When a warehouse robot docks to charge, a spring pin on the dock touches this contact and tells the charger that a robot is there; the current is only about 10 mA, but the contact is rubbed several times a day in dusty air. It stands on the front face of a plastic block, 25 mm thick, centred between two charging bars whose centre lines lie 17.5 mm above and below, and passes through a plastic cover whose outer face is 7.6 mm in front of the block and whose cut-outs for the bars reach to 11.75 mm from the contact's centre. An M4 screw comes through the block from behind and also carries the wire, and 600 contacts are made a year.

The pin has to find this contact even when the robot docks a little off line, so it must stand proud of the cover and be as wide as the charging bars allow. At 10 mm thick it projects 2.4 mm. At 18 mm across, with 0.75 mm of play around it, the cover keeps a web of 2 mm beside each bar's cut-out.

It is turned from free-cutting C360 brass bar, then nickel plated so that the rubbed face stays bright and conducts. The front edge has a 0.8 mm chamfer, over which the pin can slide when the robot arrives off line.

The M4 thread is blind, 6.2 mm deep from behind. The front stays a closed face, with 3.8 mm of brass behind it. At most 2.4 mm of that can wear, for then the contact is flush with the cover and must be changed.

The model, in FreeCAD:

```python
"""Pilot contact. Its back, which stands on the block, is at z = 0, and z runs forward to the rubbed face."""

import FreeCAD as App
import Part
from FreeCAD import Vector

STRIP_T = 10
CONTACT_EDGE = 0.8
PILOT_D = 18
CONTACT_THREAD = 6.2

pilot = Part.makeCylinder(PILOT_D / 2, STRIP_T)
front_edges = [e for e in pilot.Edges if abs(e.CenterOfMass.z - STRIP_T) < 1e-6]
pilot = pilot.makeChamfer(CONTACT_EDGE, front_edges)
pilot = pilot.cut(Part.makeCylinder(4 / 2, CONTACT_THREAD, Vector(0, 0, 0)))

result = pilot
Part.show(result)
```
